A blue lamp on a robot's chest tells staff from a distance that the machine is switched on. Design the small window over it. The lamp, a 5 mm LED, sits in a hole of the body shell, with its tip 0.7 mm below the surface. The shell is round there, 185 mm in radius about an upright axis. A black panel covers it, its face 1.7 mm above the shell, with an upright opening of 18.6 × 35.6 mm and corner radii of 2.3 mm. The window goes into this opening and is wiped with disinfectant. 300 a year are needed.

It is a flat pane, so I laser cut it from 2 mm acrylic sheet; the beam leaves a clean edge and no tool is needed. It also leaves stress in that edge, which would craze under a disinfectant with alcohol, so the cut panes are annealed before they are bonded: two hours at 80 °C, then slow cooling.

At 18 × 35 mm with 2 mm corners it has 0.3 mm of play all round in the panel's opening, enough to set it straight by eye. Bonded to the shell with a 0.1 mm line, its face stands 0.4 mm proud of the panel at the middle of the short edges, and 0.6 mm at the long edges, where the panel curves away. A sunk pane would hold liquid when wiped. Left open, the 0.3 mm gap round the pane would too, so I have it filled level with the panel with neutral-cure silicone once the pane is bonded.

The shell's curve falls away by only 0.2 mm at the pane's long edges (9² / (2 × 185)), which the adhesive fills, so the pane need not be bent.

CAD program (CadQuery, mm):

```python
"""Status window."""

import cadquery as cq

STATUS_W = 18
STATUS_H = 35

window = (
    cq.Workplane("XY")
    .rect(STATUS_W, STATUS_H)
    .extrude(2)  # annealed before bonding; then silicone fills the gap round it, level with the panel
    .edges("|Z")
    .fillet(2)
)

result = window
```
